This is the driving gear on the motor of a toy quadcopter's rotor, running dry at up to 28,000 rpm, with 1.7 mN·m when the rotor is blocked. It is pushed on a 1 mm motor shaft that ends 5 mm from the motor's face and is knurled to 1.08 mm between 1.8 and 4.7 mm from it; the motor's nose stands 0.5 mm out. At 9.6 mm centres it meets an acetal gear of 53 teeth, module 0.3, 20 degrees, profile shift -0.3, whose teeth lie 1.8 to 3.3 mm from the motor's face, and 200,000 are needed a year.

Centres of 9.6 mm at module 0.3 make 64 teeth in all, so this gear has 11. So few teeth would be undercut. A profile shift of +0.3 removes most of that, and it balances the large gear's -0.3, so the centres stay standard.

At 1.65 mm pitch radius the blocked torque puts 1.7 / 1.65 = 1.0 N on the teeth. Moulded PA6 suits that and runs dry against acetal.

The bore is 0.99 mm, so the 1.08 mm knurl bites into it. There is 0.8 mm of nylon between bore and tooth root. The mating teeth need only 1.5 mm of width, but I make the pinion 3.7 mm long so that the whole knurl grips. It sits from 1.2 to 4.9 mm off the motor's face, clear of the nose. A lead-in at one end starts it straight on the shaft.

CAD program (CadQuery, mm):

```python
"""Pinion. z = 0 is its far end, 4.9 mm from the motor's face; z runs toward the motor, so the end with the lead-in goes on first."""

import math
import cadquery as cq

LEAD_IN = 0.3
MODULE = 0.3
PINION_TEETH = 11
SHIFT = 0.3
DEDENDUM = 1.4
BACKLASH = 0.06
MOTOR_SHAFT = 1
PINION_L = 3.7
PINION_BORE = 0.99


def teeth(count, shift):
    """A spur gear's outline, involute at 20 degrees, with a tooth on +x."""
    pitch, angle = MODULE * count / 2, math.radians(20)
    base, tip, root = pitch * math.cos(angle), pitch + MODULE * (1 + shift), pitch - MODULE * (DEDENDUM - shift)
    involute = lambda a: math.tan(a) - a
    thick = MODULE * (math.pi / 2 + 2 * shift * math.tan(angle)) - BACKLASH
    half = lambda r: thick / (2 * pitch) + involute(angle) - involute(math.acos(min(base / r, 1)))
    at = lambda r, a: (r * math.cos(a), r * math.sin(a))
    start, step = max(base, root), 2 * math.pi / count
    middle = (start + tip) / 2
    outline = cq.Workplane("XY").moveTo(*at(root, -half(root)))
    for a in (k * step for k in range(count)):
        if start > root:
            outline = outline.lineTo(*at(start, a - half(start)))
        outline = (
            outline.threePointArc(at(middle, a - half(middle)), at(tip, a - half(tip)))
            .lineTo(*at(tip, a + half(tip)))
            .threePointArc(at(middle, a + half(middle)), at(start, a + half(start)))
        )
        if start > root:
            outline = outline.lineTo(*at(root, a + half(root)))
        outline = outline.lineTo(*at(root, a + step - half(root)))
    return outline.close()


pinion = (
    teeth(PINION_TEETH, SHIFT)
    .extrude(PINION_L)
    .faces(">Z")
    .workplane(origin=(0, 0, PINION_L))
    .cskHole(PINION_BORE, MOTOR_SHAFT - 0.3 + 2 * LEAD_IN, 90)
)

result = pinion
```
